- Wheel of a small model rover, about 0.2 kg on four wheels. It must turn freely when the rover is pushed by hand, and look like a lunar rover's metal wheel with cleats.
- Datum: the flat face of the rover's arm, and the axle's line, which is 16.5 mm above the rail.
- Axle: a shoulder screw, 4 mm in diameter and 8 mm long from the arm's face. Its head is 7 mm across and 1.8 mm high.
- A glued cap, 11 mm across and 2.2 mm thick, hides the head. It is hollow by 1.2 mm.
- The rail's side guard is 12 mm from the arm's face. A mudguard passes 18.4 mm from the axle.
- Twelve a year, indoors, dry.

Cleats, bolt heads and pierced holes on a wheel this size suit resin printing, which adds them at no extra work. The load is only 0.5 N a wheel.

The axle's height sets the diameter at 33 mm, which leaves 1.9 mm under the mudguard. The width is 11 mm, 1 mm short of the side guard.

Two smooth tyres, each 1.5 mm wide, stand at the edges and do the rolling. The 18 cleats between them are slightly lower, so the wheel doesn't rattle along the rail.

The bore is 4.25 mm on the 4 mm shoulder. The wheel is held over 7.75 mm of the 8 mm, so the tightened screw can't pinch it. A well 8.5 mm across clears the screw's head. Around it an 11.2 mm recess begins 9 mm from the arm. The cap sits there, 0.4 mm clear of the head, and turns with the wheel.

CAD program (build123d, mm):

```python
"""Rover wheel."""

from build123d import *

GLUE = 0.1  # bond line on each side of a glued seat
LEAD, BORE_LEAD = 0.4, 0.3  # chamfer of the outer edge, by which the bolt heads also stand back; chamfer of the bore under the screw's head
AXLE_D = 4
AXLE_L = 8
DIMPLE_D = 1.5
WHEEL_D = 33
WHEEL_W = 11
GROUSERS = 18
TYRE_W = 1.5
WHEEL_PLAY, WHEEL_WELL = 0.25, 8.5  # on the axle screw's shoulder, across and along; round its head
HUB_CAP_D = 11
HUB_CAP_Z = 9
ADD, CUT = Mode.ADD, Mode.SUBTRACT


def facing(origin, direction):
    return Plane(origin, z_dir=direction).location


def turned(rows):
    """The solid of revolution of a turned outline, about z."""
    rows = [(0, rows[0][1])] * (rows[0][0] > 0) + list(rows) + [(0, rows[-1][1])] * (rows[-1][0] > 0)
    with BuildPart() as solid:
        with BuildSketch(Plane.XZ):
            with BuildLine():
                for a, b in zip(rows, rows[1:] + rows[:1]):
                    ends = (a[0] / 2, a[1]), (b[0] / 2, b[1])
                    RadiusArc(*ends, -b[2]) if len(b) > 2 else Line(*ends)
            make_face()
        revolve(axis=Axis.Z)
    return solid.part


def fitting(rows, origin=(0, 0, 0), direction=(0, 0, 1), mode=ADD):
    add(facing(origin, direction) * turned(rows), mode=mode)


def bar(start, end, d, mode=ADD):
    along = Vector(end) - Vector(start)
    add(Solid.make_cylinder(d / 2, along.length, Plane(start, z_dir=along)), mode=mode)


def block(x, y, z, mode=ADD):
    """A box between limits; a single number is a size about the middle."""
    limits = [sorted(v) if isinstance(v, tuple) else (-v / 2, v / 2) for v in (x, y, z)]
    add(Solid.make_box(*(b - a for a, b in limits), Plane([a for a, _ in limits])), mode=mode)


def journal_hole(face, outward, depth, bore, grip, well):
    """The bore for a shoulder screw from the rubbing face, with a well for its head."""
    fitting([(bore, 0), (bore, grip - BORE_LEAD), (bore + 2 * BORE_LEAD, grip), (well, grip), (well, depth)], face, outward, CUT)


rim, recess, outer = WHEEL_D - 1.2, WHEEL_W - 2.5, WHEEL_W - TYRE_W
with BuildPart() as wheel:
    fitting([(WHEEL_D, 0), (WHEEL_D, TYRE_W), (rim, TYRE_W), (rim, outer), (WHEEL_D, outer), (WHEEL_D, WHEEL_W - LEAD), (WHEEL_D - 2 * LEAD, WHEEL_W),
             (rim - 3.5, WHEEL_W), (rim - 3.5, recess), (18, recess), (17, WHEEL_W - 1)])
    with PolarLocations(rim / 2, GROUSERS):
        block(1, 1, (TYRE_W, outer))
    for start, radius in ((0, 1.5), (60, 0.9)):
        with PolarLocations(11.5, 3, start):
            Hole(radius)
    with PolarLocations(7, 8):  # bolt heads round the hub
        bar((0, 0, recess), (0, 0, WHEEL_W - LEAD), DIMPLE_D)
    journal_hole((0, 0, 0), (0, 0, 1), WHEEL_W, AXLE_D + WHEEL_PLAY, AXLE_L - WHEEL_PLAY, WHEEL_WELL)
    bar((0, 0, HUB_CAP_Z), (0, 0, WHEEL_W), HUB_CAP_D + 2 * GLUE, CUT)

result = wheel.part
```
